The hub carries two folding blades on a drone's motor. Its underside, on the motor's flat top, is the datum.

- Motor: a centring head 16 mm across and 2.5 mm high, and M3 threads at x = ±8, y = ±12 mm.
- Blades: each has an 8.1 mm eye in a root 6 mm thick, 22 mm wide and rounded about the eye. The eyes are 76 mm apart along x.
- Under each blade lies a 2 mm washer with a 10.5 mm bore. Above it come 2.7 mm of washer, shim and disc spring, then a 3 mm strap with 8 mm holes that spans both blades, kept down by an M4 screw with a washer at each eye.

At 4,440 rpm each blade pulls outward with 2.1 kN. For transport the blades swing at least 90 degrees either way, and they must stop before they strike anything else. Outdoors, wet. Plan on 1,800 a year.

The blades' pull decides this part. Each blade turns on a post 7.9 mm thick, drilled for its M4 screw. The strap's holes have 0.1 mm of play over the posts, so I don't count on its help. The blade pulls 5 mm above the plate, and at the top of the foot's 1 mm radius the lever is 4 mm. That gives 2,100 x 4 / 45 mm³ = about 190 MPa. 7075-T6 has a yield near 500 MPa, which leaves room for a load that comes and goes with the rotor's speed.

Posts, plate and stops are milled from one piece in one set-up, so nothing is joined where the pull passes. The plate is 5 mm thick. The washer's 10.5 mm bore clears the radius at the post's foot.

The posts end 18.7 mm up, level with the strap's top. Their screws tighten on metal, and the disc spring alone presses the blades.

Two blocks, 14 mm wide, stand 0.5 mm clear of the round blade roots. A blade's flank meets the block's corner at 94 degrees each way.

The model, in FreeCAD:

```python
"""Propeller hub."""

import FreeCAD as App
import Part
from FreeCAD import Vector

CLEAR = {3: 3.4, 4: 4.5, 5: 5.3}
LEAD_IN = 0.5
BELL_TOP = 48
HEAD_D = 16
HUB_T, HUB_W, PIVOT_R, PIVOT_D, STOP_X, STOP_W, STRAP_T = 5, 22, 38, 8, (16.5, 26.5), 14, 3
HUB_FILLET, HUB_WASHER_T = 1, 2  # at the foot of pivots and stops; the washer under each blade clears it
HUB_SCREWS = [(x, y) for x in (-8, 8) for y in (-12, 12)]
WASHER_T = 1.6
BLADE_T = 6
PIVOT_SHIM, PIVOT_FITTED = 0.5, 0.6  # the shim is picked so that the disc spring stands this high and presses with 140 N
BLADE_Z = BELL_TOP + HUB_T + HUB_WASHER_T + BLADE_T / 2
STRAP_Z = BLADE_Z + BLADE_T / 2 + WASHER_T + PIVOT_SHIM + PIVOT_FITTED
PIVOTS = [(-PIVOT_R, 0), (PIVOT_R, 0)]
HUB_H = STRAP_Z + STRAP_T - BELL_TOP
STOP_H = HUB_H - STRAP_T - 0.2


def hub_plan():
    r = HUB_W / 2
    a, b = Vector(-PIVOT_R, -r, 0), Vector(PIVOT_R, -r, 0)
    c, d = Vector(PIVOT_R, r, 0), Vector(-PIVOT_R, r, 0)
    outline = Part.Wire([
        Part.LineSegment(a, b).toShape(),
        Part.Arc(b, Vector(PIVOT_R + r, 0, 0), c).toShape(),
        Part.LineSegment(c, d).toShape(),
        Part.Arc(d, Vector(-PIVOT_R - r, 0, 0), a).toShape(),
    ])
    slot = Part.Face(outline).extrude(Vector(0, 0, HUB_T))
    block = Part.makeBox(25, 34, HUB_T, Vector(-12.5, -17, 0))
    block = block.makeFillet(2.4, [e for e in block.Edges if e.BoundBox.ZLength > HUB_T - 0.01])
    s = slot.fuse(block).removeSplitter()
    corners = [
        e for e in s.Edges
        if abs(e.CenterOfMass.z - HUB_T / 2) < 0.01
        and abs(abs(e.CenterOfMass.y) - HUB_W / 2) < 0.01
        and abs(e.CenterOfMass.x) < 20
    ]
    return s.makeFillet(3.5, corners)


def hub_posts():
    """The two blade stops and the two pivots."""
    length = STOP_X[1] - STOP_X[0]
    stops = [Part.makeBox(length, STOP_W, STOP_H, Vector(x, -STOP_W / 2, 0)) for x in (-STOP_X[1], STOP_X[0])]
    pivots = [Part.makeCylinder(PIVOT_D / 2 - 0.05, HUB_H, Vector(x, y, 0)) for x, y in PIVOTS]
    return stops + pivots


p = hub_plan().multiFuse(hub_posts()).removeSplitter()
feet = [
    e for e in p.Edges
    if abs(e.CenterOfMass.z - HUB_T) < 0.01
    and max(abs(e.BoundBox.YMin), abs(e.BoundBox.YMax)) < HUB_W / 2 - 1
]
p = p.makeFillet(HUB_FILLET, feet)
p = p.makeChamfer(LEAD_IN, [e for e in p.Edges if abs(e.CenterOfMass.z - HUB_H) < 0.01])

holes = [Part.makeCylinder(HEAD_D / 2, HUB_H)]
holes += [Part.makeCylinder(CLEAR[3] / 2, HUB_H, Vector(x, y, 0)) for x, y in HUB_SCREWS]
holes += [Part.makeCylinder(2, HUB_H, Vector(x, y, 0)) for x, y in PIVOTS]

result = p.cut(holes)
Part.show(result)
```
